- Job: bridge the open gap between a fixed flange and the housing that turns on it in the base and shoulder joints of a robot arm, and keep splashes out.
- Datum: the flange's shoulder, z = 0. The flange offers a seat of 145.8 mm diameter from z = 0 to 2.
- The gap runs from z = 2 to 8.5. The housing's lip, also 145.8 mm, runs from 8.5 to 10.5, where a 150 mm shoulder begins.
- A rubber band (bore 145 mm, 9.2 mm wide, 3 mm thick) is stretched over the part from z = 0 and stays with the flange. It must not rub on the housing's shoulder.
- It has to go on and come off with the joint assembled: through the gap, a spanner tightens the twelve M6 screws that couple the flange to the part that carries it.
- Motion: 120°/s, up to a full turn each way, without lubricant.
- 3,000 a year.

The ring rubs dry on the housing's lip, so it is PTFE, turned from tube. It is 10.2 mm wide: it covers the flange's seat, laps the lip by 1.7 mm and leaves 0.3 mm of end play.

The wall is 0.7 mm, thin enough to open by hand. A 1 mm wide rim of 150 mm diameter at the housing's end keeps the rubber band off the shoulder.

Since it must go on with the joint closed, it is sawn through once, at 20° to its surface. The ends then overlap by about 2 mm, and the band presses one onto the other. A square cut would leave an open slit.

The 0.4 mm saw cut removes 0.4 / sin 20° = 1.17 mm of circumference. The bore is therefore turned to 146.2 mm, 0.4 mm over the seats. That adds 1.26 mm, so the closed ring fits them.

The model, in CadQuery:

```python
"""Large slide ring."""

import math
import cadquery as cq

SPANNER_GAP = {4: 4.5, 6: 6.5}
BAND_STEP = 4.2  # off the diameter, for slide ring and flat ring
LIP_L = 2
SLIDE_WALL, SLIDE_OVER = 0.7, 0.4  # a slide ring is turned this much over its seats' diameter, which its scarf takes up
SCARF_KERF, SCARF_ANGLE = 0.4, 20
BAND_END_PLAY = 0.3

# the outside
d = 150
edge_t = 3.5
band_w = 9.5
# coupling
flange_t = 5.5
ring_m = 6

r = d / 2
gap = SPANNER_GAP[ring_m]
lip_z = flange_t + gap
mouth_z = lip_z + LIP_L
step_d = d - BAND_STEP
band_d = step_d + 2 * SLIDE_WALL
slide_w = mouth_z - edge_t - BAND_END_PLAY
scarf_x = (step_d + SLIDE_OVER) / 2 * math.cos(math.radians(SCARF_ANGLE))


def slide_ring_section():
    """Its rim keeps the flat ring off the housing's shoulder."""
    bore_r = (step_d + SLIDE_OVER) / 2
    band_r = (band_d + SLIDE_OVER) / 2
    rim_z = band_w - BAND_END_PLAY
    return [(band_r, 0), (band_r, rim_z), (r, rim_z), (r, slide_w), (bore_r, slide_w), (bore_r, 0)]


def slide_ring():
    """Cut on a long slant, so that it goes on once the coupling is tight. The flat ring draws it down onto flange and lip, and presses one end shut on the other."""
    scarf = (
        cq.Workplane("XY")
        .box(SCARF_KERF, r, slide_w, centered=(True, False, False))
        .translate((scarf_x, 0, 0))
    )
    return (
        cq.Workplane(cq.Plane(origin=(0, 0, 0), xDir=(-1, 0, 0), normal=(0, 1, 0)))
        .polyline(slide_ring_section())
        .close()
        .revolve(360, (0, 0, 0), (0, 1, 0))
        .cut(scarf)
    )


result = slide_ring()
```
